Thread coming down from the stand must enter a sewing machine at a fixed point on top of its column. Design the guide for that point; 400 are needed a year. It sits on the flat end of a 10 mm round spacer and is held by an M4 pan-head screw with an 8 mm head. Taking the screw's axis and the spacer's top as datum, the thread should pass 8.5 mm in front and at least 7 mm up. From there it runs to the tension discs, 185 mm to the left, 82 mm down and 32 mm to the front, so it turns sharply at the guide. Thread up to about 0.5 mm runs through whenever the machine sews, and it must not fray or cut a groove.

The force is only thread tension, so this is a wear part. Thread running all day saws into soft steel. I cut it from 1 mm mild steel sheet, bend it once, then case-harden, polish and blacken it.

The foot is 9 mm wide with a 4.5 mm hole for the screw, 8.5 mm behind the upright leg. That leaves the 8 mm screw head 2.5 mm clear of the bend, which has a 1 mm inside radius. The leg is 15 mm high and has two 2.5 mm eyes, at 7 and 11.5 mm. The thread leaves nearly flat along the leg, so it bears hard on the rim of the eye. Each eye is therefore countersunk from both sides to 3.1 mm, which breaks the square edge into two blunt corners. The thread turns on these, so the polishing must round them to about 0.3 mm radius.

The model, in CadQuery:

```python
"""Lead-in eyelet.

The origin lies in the leg's front face, level with the spacer's top; y points back, and the screw's axis is at y = 8.5.
"""

from math import sqrt
import cadquery as cq

THICKNESS = 1
RADIUS = 1  # inside of the bend
WIDTH = 9
FOOT, LEG = 13, 15
CORNER = 2.5
FOOT_HOLE = (8.5, 4.5)  # y, diameter
EYES = (7, 11.5)  # heights
EYE = 2.5
SINK = 0.3 * THICKNESS

# A strip bent up through a right angle: foot lies flat at y > 0, leg stands in x-z.
r = RADIUS + THICKNESS
inner, outer = r - RADIUS * sqrt(0.5), r - r * sqrt(0.5)
strip = (
    cq.Workplane("YZ")
    .moveTo(r, 0)
    .lineTo(FOOT, 0)
    .lineTo(FOOT, THICKNESS)
    .lineTo(r, THICKNESS)
    .threePointArc((inner, inner), (THICKNESS, r))
    .lineTo(THICKNESS, LEG)
    .lineTo(0, LEG)
    .lineTo(0, r)
    .threePointArc((outer, outer), (r, 0))
    .close()
    .extrude(WIDTH / 2, both=True)
)

# The rounded ends of both flanges
strip = strip.edges("|Z and >Y").fillet(CORNER)
strip = strip.edges("|Y and >Z").fillet(CORNER)

foot_hole = (
    cq.Workplane("XY")
    .center(0, FOOT_HOLE[0])
    .circle(FOOT_HOLE[1] / 2)
    .extrude(THICKNESS)
)

# Holes that are countersunk from both sides, for the thread to run through
eye = (
    cq.Workplane("XY")
    .circle(EYE / 2 + SINK)
    .extrude(THICKNESS)
    .cut(
        cq.Workplane("XZ")
        .polyline([
            (EYE / 2 + SINK, 0),
            (EYE / 2, SINK),
            (EYE / 2, THICKNESS - SINK),
            (EYE / 2 + SINK, THICKNESS),
            (EYE / 2 + 2 * SINK, THICKNESS),
            (EYE / 2 + 2 * SINK, 0),
        ])
        .close()
        .revolve(360, (0, 0, 0), (0, 1, 0))
    )
    .rotate((0, 0, 0), (1, 0, 0), -90)
)

result = strip.cut(foot_hole)
for height in EYES:
    result = result.cut(eye.translate((0, 0, height)))
```
